- An upright roller on which the cut edge of a metal sheet runs while a hand tool bends it.
- It turns on a fixed 6 mm axle between two plates, 27 mm apart, give or take 0.4 mm.
- Two bought polymer bushes, one pressed into each end, carry it: 7 mm outside, 6 mm long in all, with a flange 11 mm across and 0.5 mm thick that takes the thrust.
- The axle stands 8 mm behind the face of the fence, and the sheet must touch the roller, never the face.
- Beside it, a forming roller passes 9.5 mm from the axle's centre.
- Worst load: 100 N from the edge of 0.6 mm steel sheet, 11 mm above the lower plate. The edge must not dent it.
- Wet sheet, rain, no lubrication.
- 12,000 a year, four to a tool.

A thin steel edge under 100 N decides the material. On an 18 mm roller the contact pressure is √(100 × 112,600/(π × 0.6 × 9)) ≈ 815 MPa. Tempered 420 stainless, with 600 MPa yield, starts to give at about 1.8 × 600 = 1,080 MPa. Soft 304 would dent. The bar is bought tempered, so nothing is hardened after turning.

The 18 mm diameter puts the roller 1 mm ahead of the fence's face and leaves 0.5 mm to the forming roller beside it.

Length is 25.5 mm. With two 0.5 mm bush flanges that makes 26.5 mm, so the end play is 0.5 mm, and 0.1 mm remains when the plates are at their closest.

One 7 mm H7 bore runs right through and seats both bushes in line. It is reamed in the same chucking as the outside is turned, so the roller runs true. The bore's mouths are chamfered 0.3 mm to start the bushes, and the outer rims are rounded to 0.8 mm.

CAD program (build123d, mm):

```python
"""Guide roller."""

from build123d import *

EDGE = 0.3  # broken edges
GUIDE_D, GUIDE_L, GUIDE_EDGE = 18, 25.5, 0.8
GUIDE_BORE = 7  # H7
UP = (Align.CENTER, Align.CENTER, Align.MIN)

with BuildPart() as roller:
    Cylinder(GUIDE_D / 2, GUIDE_L, align=UP)
    Hole(GUIDE_BORE / 2)
    bore, rim = roller.edges().filter_by(GeomType.CIRCLE).group_by(SortBy.RADIUS)
    chamfer(bore, EDGE)
    fillet(rim, GUIDE_EDGE)

result = roller.part
```
